This part ties a 3D printer's moving bed to its drive belt, which runs inside the closed base. The part goes in from below, before the base gets its bottom cover. The belt pulls with up to 63 N either way.

Measure x from the bed's middle, y from its rail's centre and z from the floor, in mm. The bed's steel carriage has its underside at z 69, with 2.4 holes at x ±6, y −22.3. The guide's block under the carriage reaches out to y −20, from z 58.4 up. Below it, the base's top (z 51.8 to 54) has a slot 5.4 wide, centred on y −22.3; the part may be up to 19.5 long in x there, as the bed can run on about 5 mm past each end of its travel, to the rail's caps. The belt is GT2, 6 wide, centred on y −28. Its upper run has the teeth downward and its backing's underside at z 31.6; the lower run's top is at about z 20. Both belt ends finish at this part.

At the rear end of travel, an eddy-current coil faces forward at x −39.5, y −24.7, z 41. It must sense metal on this part without being touched. Dry indoor air; 300,000 a year.

The part has to reach through a narrow slot, grip fine belt teeth and give a coil some metal to sense. Die-cast zinc does all three in one piece and fills the small tooth grooves cleanly.

A blade 4 mm thick passes the guide's block with 0.3 mm to spare, and the 5.4 mm slot with 0.7 mm on each side. It is 19 mm long there. With 63 N acting 37.4 mm below the carriage, it bends at 63 x 37.4 / (4 x 19² / 6) = 10 MPa, which is low for zinc.

The jaw stands on the blade's left side, open to the left, so the belt is laid in sideways. Twelve grooves hold six teeth of each end. The slot for the backing is 0.77 mm high at its mouth and, with its draft, 0.64 mm at its floor, for a 0.63 mm belt.

A finger 6 mm high runs back to x −33.3 and stops about 6 mm short of the coil. That is far for a tip of 4 x 6 mm, so homing should run on slowly toward the rail's cap, where about 1 mm is left. Two M2 threads, 5 mm deep, take screws from above the carriage. A slide forms the top face they pull against.

The model, in build123d:

```python
"""Belt clamp."""

import math
from collections import namedtuple
from build123d import *

CAST_DRAFT = 1.5
PITCH = {2: 0.4, 2.5: 0.45, 3: 0.5, 4: 0.7, 6: 1}
BELT_PITCH = 2
BELT_W = 6
BELT_T = 0.63
BELT_TOOTH = 0.75
PULLEY_D = 12.22
Guide = namedtuple("Guide", "rail_w rail_h screw seat block_w block_l height gap holes thread")
MGW12H = Guide(24, 8.5, 4, 4, 40, 60, 14, 3.4, 28, 3.6)
SEAT_Z = 55
Y_BELT_Y = -28
Y_BELT_Z = 25.5
CLAMP_Y, CLAMP_T, CLAMP_SCREWS, CLAMP_TEETH = -22.3, 4, (-6, 6), range(-11, 12, BELT_PITCH)
CARRIAGE_Z = SEAT_Z + MGW12H.height
UP = (0, 0, 1)
DOWN = (0, 0, -1)
FRONT = (1, 0, 0)
RIGHT = (0, 1, 0)
Disc = namedtuple("Disc", "u v d")
Drilled = namedtuple("Drilled", "at way d depth tap blind sink", defaults=(False, False, 0))
SKETCH_AXES = {"x": (RIGHT, UP, FRONT), "y": (FRONT, UP, RIGHT), "z": (FRONT, RIGHT, UP)}


def rect(u0, u1, v0, v1, r=0):
    """A rectangle between two pairs of edges, as corners (u, v, radius)."""
    return [(u0, v0, r), (u1, v0, r), (u1, v1, r), (u0, v1, r)]


def sketch(outline, flip=1):
    """A disc, or a polygon whose corners (u, v) or (u, v, radius) are rounded."""
    with BuildSketch() as drawn:
        if isinstance(outline, Disc):
            with Locations((outline.u, flip * outline.v)):
                Circle(outline.d / 2)
        else:
            corners = [(Vector(c[0], flip * c[1]), c[2] if len(c) > 2 else 0) for c in outline]
            if sum(a.cross(b).Z for (a, _), (b, _) in zip(corners, corners[1:] + corners[:1])) < 0:
                corners.reverse()
            turns = []
            for k, (corner, r) in enumerate(corners):
                a, b = ((corners[(k + step) % len(corners)][0] - corner).normalized() for step in (-1, 1))
                half = math.radians(a.get_angle(b)) / 2
                turns.append((corner + a * (r / math.tan(half)), corner + (a + b).normalized() * (r / math.sin(half) - r), corner + b * (r / math.tan(half)), r))
            with BuildLine():
                for (start, middle, end, r), following in zip(turns, turns[1:] + turns[:1]):
                    if r:
                        ThreePointArc(start, middle, end)
                    if (following[0] - end).length > 1e-6:
                        Line(end, following[0])
            make_face()
    return drawn.face() if drawn.face().normal_at().Z > 0 else -drawn.face()


def prism(axis, start, end, outline, draft=0, edge=0, to=None):
    """An outline, in the two other coordinates, extruded from start to end; it narrows by the draft, or to a second outline, and its end is rounded by edge."""
    u, v, normal = map(Vector, SKETCH_AXES[axis])
    plane = Plane(normal * start, x_dir=u, z_dir=normal * math.copysign(1, end - start))
    flip, length = round(plane.y_dir.dot(v)), abs(end - start)
    with BuildPart() as tool:
        if to:
            loft([sketch(outline, flip), Pos(0, 0, length) * sketch(to, flip)], ruled=True)
        else:
            extrude(sketch(outline, flip), length, dir=UP, taper=draft)
        if edge:
            fillet(tool.faces().sort_by(Axis.Z)[-1].edges(), edge)
    return plane * tool.solid()


def pad(axis, start, end, *outlines, draft=0, edge=0):
    add([prism(axis, start, end, outline, draft, edge) for outline in outlines])


def pocket(axis, start, end, *outlines, draft=0, edge=0, to=None):
    """A pocket or hole that is open at start."""
    add([prism(axis, start, end, outline, draft, edge, to) for outline in outlines], mode=Mode.SUBTRACT)


def turned(profile, plane=Plane.XY, mode=Mode.ADD):
    """A profile of (radius, height), revolved about the plane's normal."""
    with BuildPart() as tool:
        revolve(Plane.XZ * sketch(profile), Axis.Z)
    add(plane * tool.solid(), mode=mode)


def drill_depth(hole):
    return hole.depth + (3 * PITCH[hole.d] if hole.tap and hole.blind else 0)


def drill(holes):
    """Drilled holes; a tapped one has the thread's major diameter, a blind one ends in the drill's point."""
    for hole in holes:
        r, core = hole.d / 2, (hole.d - PITCH[hole.d] if hole.tap else hole.d) / 2
        mouth = [(0, 0), (hole.sink / 2, 0), (r, hole.sink / 2 - r)] if hole.sink else [(0, 0), (r, 0)]
        run_out = [(core, hole.depth), (core, drill_depth(hole))] if hole.tap else []
        end = [*run_out, (0, drill_depth(hole) + 0.6 * core)] if hole.blind else [(0, hole.depth)]
        turned(mouth + [(r, hole.depth)] + end, Plane(hole.at, z_dir=hole.way), Mode.SUBTRACT)


def belt_jaw(level, teeth):
    """A slot for a GT2 belt that runs at that level, with a groove for each tooth; it runs out a pitch beyond the outer ones."""
    floor, roof, ends = level - 0.07, level + BELT_T + 0.07, (teeth[0] - BELT_PITCH, teeth[-1] + BELT_PITCH)
    grooves = [corner for u in teeth for corner in ((u - 0.62, floor), (u - 0.58, floor - BELT_TOOTH, 0.45), (u + 0.58, floor - BELT_TOOTH, 0.45), (u + 0.62, floor))]
    return [(ends[0], roof), (ends[0], floor), *grooves, (ends[1], floor), (ends[1], roof)]


CLAMP_TAPS = [Drilled((x, CLAMP_Y, CARRIAGE_Z), DOWN, 2, 5, True, True) for x in CLAMP_SCREWS]


def belt_clamp_casting():
    """A blade through the base's slot, a jaw with six teeth for each end of the belt, and a finger that the coil senses."""
    near, far, belt = CLAMP_Y + CLAMP_T / 2, CLAMP_Y - CLAMP_T / 2, Y_BELT_Z + PULLEY_D / 2
    with BuildPart() as clamp:
        pad("y", near, far, [(-12.8, belt - 3.8, 1), (12.8, belt - 3.8, 1), (12.8, 38, 2), (9.5, 44, 2), (9.5, CARRIAGE_Z + 0.3), (-9.5, CARRIAGE_Z + 0.3), (-9.5, 44, 2),
                             (-33.3, 44, 1), (-33.3, 38, 1), (-12.8, 38, 2)], draft=CAST_DRAFT)
        pad("y", far, Y_BELT_Y - BELT_W / 2 - 0.7, rect(-12.5, 12.5, belt - 3.5, belt + BELT_T + 3.2, 1), draft=CAST_DRAFT)
        pocket("y", Y_BELT_Y - BELT_W / 2 - 0.7, Y_BELT_Y + BELT_W / 2, belt_jaw(belt, CLAMP_TEETH), draft=0.55)
        pocket("z", CARRIAGE_Z + 1, CARRIAGE_Z, rect(-12, 12, far - 1, near + 1))
    return clamp.part


with BuildPart() as clamp:
    add(belt_clamp_casting())
    drill(CLAMP_TAPS)

result = clamp.part
```
